- Closes a walking robot's body over six hip servos and carries the battery cage. Indoors; one needed yearly.
- Measured from the centre, y to the rear, in mm. Shafts at (±45, 0) and (±40, ±65); the cases reach inward, the end ones at 45°.
- Each servo's top has two round bosses 4 high: 11.8 across on the shaft, 5.5 across 5.9 further in. Case tops end 0.5 below this plate. Stall torque 0.157 N m.
- A sponge cushion 5 x 8 x 2, centred 13 in from each shaft, must press the case down at about 30% squeeze.
- Legs swing round the shafts, with a wall 12 from each.
- Posts below at (±32, ±31) along y and (0, -65) along x: 3 x 3 tabs, 3 high, 12 apart, M3 between.
- Cage above: the same tabs at (±33, ±9) and (0, ±59.25); M3 screws at (±27, ±9), driven from below.

This plate has to hold the servo tops in line without gripping them. A keyhole for each servo, 12.1 and 5.8 mm across, follows the two bosses with 0.3 mm of play and has a lead-in, so the lid finds all six as it comes down.

Beside each keyhole is a recess 0.9 mm deep. With the 0.5 mm over the case it leaves 1.4 mm for a 2 mm cushion, which is the 30% squeeze. It measures 5.5 x 11 mm, so the sponge can spread.

3 mm MDF, routed, gives through cuts and recesses from one face and matches the 3 mm tabs. The lobes have a 9 mm radius: 2.9 mm of board outside the keyhole, and 3 mm of air to the leg's wall.

Post screws are countersunk in the upper face and cage screws in the lower one, so one set is cut after turning the plate over. The plate has no slots for a battery strap: the cage holds the battery, so two of 33 x 3 mm at y ±52 would be routed for nothing.

CAD program (CadQuery, mm):

```python
"""Top plate, drawn upside down: z = 0 is its upper face on the robot, z = SHEET the lower one, toward the servos."""

import math
import cadquery as cq

SHEET = 3
PLAY = 0.2  # of a tab in its mortise
CASE_PLAY = 0.3  # of a servo's bosses in their keyhole, for cases that are up to 0.2 over
TAB = 3
LEAD_IN = 0.3
CORNER_R = 0.6  # inside corners and their reliefs, for a 1 mm router cutter
M3_HOLE = 3.2
HEAD_D = 5.6
BOSS_D = 11.8
IDLER_BOSS_D = 5.5
IDLER_AT = 5.9
CUSHION_AT = 13
RECESS_L, RECESS_W, RECESS_R, RECESS = 11, 5.5, 1.6, 0.9  # the cushion's
LOBE_R = 9
BODY_W, BODY_L = 72, 138
END_HIP_X, END_HIP_Y, MID_HIP_X, END_LOBE_ANGLE, WAIST_R = 40, 65, 45, 45, 7
POST_TABS = 12
POST_INSET = 4
SIDE_POST_Y = 31
LONG_RIB_L, LONG_RIB_LEG = 124, 5.5
CROSS_RIB_Y = 9
CROSS_SCREW_X = 27
CROSS_TAB_X = 33
LONG_TAB_Y = (LONG_RIB_L - LONG_RIB_LEG) / 2
LEGS = {
    "front right": (END_HIP_X, -END_HIP_Y, -END_LOBE_ANGLE, -25, -25, 54, None),
    "middle right": (MID_HIP_X, 0, 0, 0, 2, 86, 11),
    "rear right": (END_HIP_X, END_HIP_Y, END_LOBE_ANGLE, 25, 32, 30, None),
    "front left": (-END_HIP_X, -END_HIP_Y, 180 + END_LOBE_ANGLE, 205, 205, 87, 1),
    "middle left": (-MID_HIP_X, 0, 180, 180, 184.5, 30.5, None),
    "rear left": (-END_HIP_X, END_HIP_Y, 180 - END_LOBE_ANGLE, 155, 160, 58.5, None),
}
POSTS = [
    cq.Location((x * (BODY_W / 2 - POST_INSET), y * SIDE_POST_Y, 0), (0, 0, 1), 90 * x)
    for x in (1, -1)
    for y in (-1, 1)
]
POSTS.append(cq.Location((0, POST_INSET - BODY_L / 2, 0)))
LOBES = [cq.Location((x, y, 0), (0, 0, 1), way) for x, y, way, *_ in LEGS.values()]
HIP_SERVOS = [lobe * cq.Location((0, 0, 0), (0, 0, 1), 180) for lobe in LOBES]
RIB_SCREWS = [(x * CROSS_SCREW_X, y * CROSS_RIB_Y) for y in (-1, 1) for x in (-1, 1)]
RIB_TABS = [(x * CROSS_TAB_X, y * CROSS_RIB_Y) for y in (-1, 1) for x in (-1, 1)]
RELIEF = CORNER_R / math.sqrt(2)


def mortise(length=TAB + PLAY, width=SHEET + PLAY):
    """A square hole with a cutter relief in each corner."""
    x, y = length / 2, width / 2
    u, v = x - 2 * RELIEF, y - 2 * RELIEF
    return (
        cq.Workplane()
        .moveTo(x, -v)
        .lineTo(x, v)
        .threePointArc((x, y), (u, y))
        .lineTo(-u, y)
        .threePointArc((-x, y), (-x, v))
        .lineTo(-x, -v)
        .threePointArc((-x, -y), (-u, -y))
        .lineTo(u, -y)
        .threePointArc((x, -y), (x, -v))
        .close()
        .extrude(SHEET)
    )


def keyhole(play=CASE_PLAY):
    """The outline of the servo's two gear bosses."""
    boss_r, idler_r = (BOSS_D + play) / 2, (IDLER_BOSS_D + play) / 2
    x = (boss_r**2 - idler_r**2 + IDLER_AT**2) / (2 * IDLER_AT)  # where the two circles cross
    y = math.sqrt(boss_r**2 - x**2)
    return (
        cq.Workplane()
        .moveTo(x, y)
        .threePointArc((-boss_r, 0), (x, -y))
        .threePointArc((IDLER_AT + idler_r, 0), (x, y))
        .close()
        .extrude(SHEET)
    )


def at(places, tool):
    """A copy of the tool at each place."""
    return cq.Workplane().newObject([tool.val().moved(place) for place in places])


lobe_slot = cq.Workplane().center(-LOBE_R, 0).slot2D(4 * LOBE_R, 2 * LOBE_R).extrude(SHEET)
cushion_recess = (
    cq.Workplane(origin=(CUSHION_AT, 0, SHEET - RECESS))
    .rect(RECESS_W, RECESS_L)
    .extrude(RECESS)
    .edges("|Z")
    .fillet(RECESS_R)
)

# body outline
plate = (
    cq.Workplane()
    .box(BODY_W, BODY_L, SHEET, centered=(True, True, False))
    .union(at(LOBES, lobe_slot))
)
plate = (
    plate.edges("|Z")
    .filter(lambda e: abs(abs(e.Center().x) - BODY_W / 2) < PLAY and abs(e.Center().y) < END_HIP_Y - LOBE_R)
    .fillet(WAIST_R)
)
plate = (
    plate.edges("|Z")
    .filter(lambda e: abs(abs(e.Center().y) - BODY_L / 2) < PLAY and abs(e.Center().x) < BODY_W / 2)
    .fillet(WAIST_R)
)

# keyholes for the servos' bosses, and the cushions' recesses beside them
plate = plate.cut(at(HIP_SERVOS, keyhole()))
plate = (
    plate.faces(">Z")
    .edges("%CIRCLE")
    .filter(lambda e: e.radius() < BOSS_D / 2 + PLAY)
    .chamfer(LEAD_IN)
)
plate = plate.cut(at(HIP_SERVOS, cushion_recess))

# mortises for the tabs of the posts and ribs
post_tabs = [post * cq.Location((x * POST_TABS / 2, 0, 0)) for post in POSTS for x in (-1, 1)]
rib_tabs = [cq.Location((x, y, 0)) for x, y in [*RIB_TABS, (0, -LONG_TAB_Y), (0, LONG_TAB_Y)]]
plate = plate.cut(at(post_tabs + rib_tabs, mortise()))

# screws: the posts' from z = 0, where the workplane's y is reversed, and the ribs' from z = SHEET
post_screws = [post.toTuple()[0] for post in POSTS]
result = (
    plate.copyWorkplane(cq.Workplane(cq.Plane((0, 0, 0), (1, 0, 0), (0, 0, -1))))
    .pushPoints([(x, -y) for x, y, _ in post_screws])
    .cskHole(M3_HOLE, HEAD_D, 90)
    .copyWorkplane(cq.Workplane(origin=(0, 0, SHEET)))
    .pushPoints(RIB_SCREWS)
    .cskHole(M3_HOLE, HEAD_D, 90)
)
```
